A small servomotor turns a robot's forearm through a toothed belt, and needs a mount that also sets the belt's tension. Datum is the motor's axis, with x along the belt. The motor has a 60 mm square flange, a pilot 50 mm across and 3 mm high, and four holes for M5 on a 70 mm circle; its screws come from the motor's side, 12 mm long through a 7 mm flange. The casting behind offers M4 threads at x = ±20 and y = ±43. A cover ends 38 mm from the axis, toward the driven pulley. The belt pulls with up to 200 N, and it must go on slack. It sits on the arm's outside, in workshop dust; 40 a year.

The motor's flange doesn't reach the casting's threads, so a flat plate bridges them and slides to tension the belt. It measures 72 x 102 mm; its edge is 36 mm from the axis, 2 mm short of the cover.

Four slots, 10.6 x 4.6 mm, run along the belt and give the M4 screws 3 mm of travel each way. Toward the driven pulley the cover stops the plate after 2 mm, so it comes off before a belt is fitted and goes back on once the belt is tight. Four screws at about 3 kN hold more than 1 kN by friction, against a pull of 200 N, so no extra tension screw is needed. Their heads lie well outside the motor's flange and stay in reach.

The plate is 5 mm S235: the 12 mm screws pass the 7 mm flange and fill exactly that thread. A 50.4 mm hole takes the motor's pilot. Laser cutting makes the outline, hole and slots; only the M5 threads follow. Zinc keeps rust away.

The model, in FreeCAD:

```python
"""J4 motor plate."""

import math
import FreeCAD as App
import Part
from FreeCAD import Vector


def ring(at, circle, count, start=0):
    """Points on a bolt circle."""
    angles = [math.radians(start + 360 * k / count) for k in range(count)]
    return [at + Vector(circle / 2 * math.cos(a), circle / 2 * math.sin(a), 0) for a in angles]


def slot(x, y, length, width, height):
    r = width / 2
    s = length / 2 - r
    a, b = Vector(x - s, y - r, 0), Vector(x + s, y - r, 0)
    c, d = Vector(x + s, y + r, 0), Vector(x - s, y + r, 0)
    wire = Part.Wire([
        Part.LineSegment(a, b).toShape(),
        Part.Arc(b, Vector(x + s + r, y, 0), c).toShape(),
        Part.LineSegment(c, d).toShape(),
        Part.Arc(d, Vector(x - s - r, y, 0), a).toShape(),
    ])
    return Part.Face(wire).extrude(Vector(0, 0, height))


# AC servomotor 200 V 200 W, 0.64 N m, 6000 rpm, with 24 V brake and absolute encoder
MOTOR_CIRCLE = 70
MOTOR_SCREW = 5
MOTOR_PILOT = 50

MOTOR_PLATE_T = 5
J4_PLATE_SLOTS = [(x, y) for x in (-20, 20) for y in (-43, 43)]
MOTOR_PLATE_HOLES = ring(Vector(0, 0, 0), MOTOR_CIRCLE, 4, 45)


def motor_plate(size, slots, thickness):
    """The slots run along x, and let the motor tension its belt."""
    width, height = size
    plate = Part.makeBox(width, height, thickness, Vector(-width / 2, -height / 2, 0))
    corners = [e for e in plate.Edges if e.BoundBox.ZLength > thickness / 2]
    plate = plate.makeFillet(4, corners)

    cuts = [Part.makeCylinder(MOTOR_PILOT / 2 + 0.2, thickness)]
    cuts += [slot(x, y, 10.6, 4.6, thickness) for x, y in slots]
    cuts += [Part.makeCylinder(MOTOR_SCREW / 2, thickness, p) for p in MOTOR_PLATE_HOLES]
    return plate.cut(cuts)


result = motor_plate((72, 102), J4_PLATE_SLOTS, MOTOR_PLATE_T)
Part.show(result)
```
